- Drivers hang a charger's gun cable, 32 mm thick, over a hook on the cabinet's corner. This part is the seat on which the cable lies.
- It joins two upright steel cheeks whose facing sides are 70 mm apart. The rear one is fixed to the cabinet; the front one is carried by this part alone.
- Each cheek is a fan of 58°, symmetrical about the vertical, between radii of 83 and 124 mm round one level axis. That axis is the datum.
- The cheeks must stand at least 35 mm above the seat, so that the cable can't roll over them.
- Worst load: 300 N downward at the front cheek, 70 mm from the rear one.
- The cable must not lie on a sharp edge.
- Outdoors, touched daily, -25 to +45 °C.
- We work sheet metal, weld and powder coat. Four hooks per charger: 2,000 a year.

The seat is also the only beam between the cheeks, so its curve has two jobs. It is 3 mm S235, laser cut, rolled and welded to both cheeks, then powder coated.

- **Radius:** 86 mm outside. The cheeks then stand 124 - 86 = 38 mm above it, more than the cable's 32 mm. The inside, at 83 mm, is flush with the cheeks' lower edges.
- **Arc:** 58°, the same as the cheeks, so the weld runs along the whole joint and no corner sticks out. The cable rests on a broad curve, but this ends at a slope of 29°, and the cable hangs more steeply: under a pull it bends over the saddle's two end edges. Left square, these would miss the need for no sharp edge, so their upper corners are rounded to a radius of 2 mm, from cheek to cheek. This is done with a hand edge-rounder on the flat blank, before it is rolled.
- **Strength:** the load bends the saddle with 300 x 70 = 21,000 N mm at the rear cheek. The curved section has a modulus of about 321 mm³, which gives 65 MPa. A flat strip of the same 82 mm width and 3 mm thickness has 123 mm³ and would see 171 MPa.
- **Length:** 70 mm, butted between the cheeks.

CAD program (build123d, mm):

```python
"""Hook saddle. The origin is on its crown, at the rear cheek; the cheeks' axis lies 86 mm below, at y = -86. y points up, z to the front cheek."""

import math
from build123d import *

STOUT = 3
HOOK_R = 86
HOOK_SPAN = 29
HOOK_DEEP = 76
EDGE_R = 2  # the cable bends over the upper corners of both ends


def polar(r, degrees):
    return Vector(r * math.cos(math.radians(degrees)), r * math.sin(math.radians(degrees)))


with BuildPart() as saddle:
    with BuildSketch(Plane((0, -HOOK_R, 0))):
        Circle(HOOK_R)
        Circle(HOOK_R - STOUT, mode=Mode.SUBTRACT)
        Polygon((0, 0), polar(2 * HOOK_R, 90 - HOOK_SPAN), polar(2 * HOOK_R, 90 + HOOK_SPAN), align=None, mode=Mode.INTERSECT)
    extrude(amount=HOOK_DEEP - 2 * STOUT)
    fillet(saddle.edges().filter_by(Axis.Z).group_by(Axis.Y)[-1], EDGE_R)

result = saddle.part
```
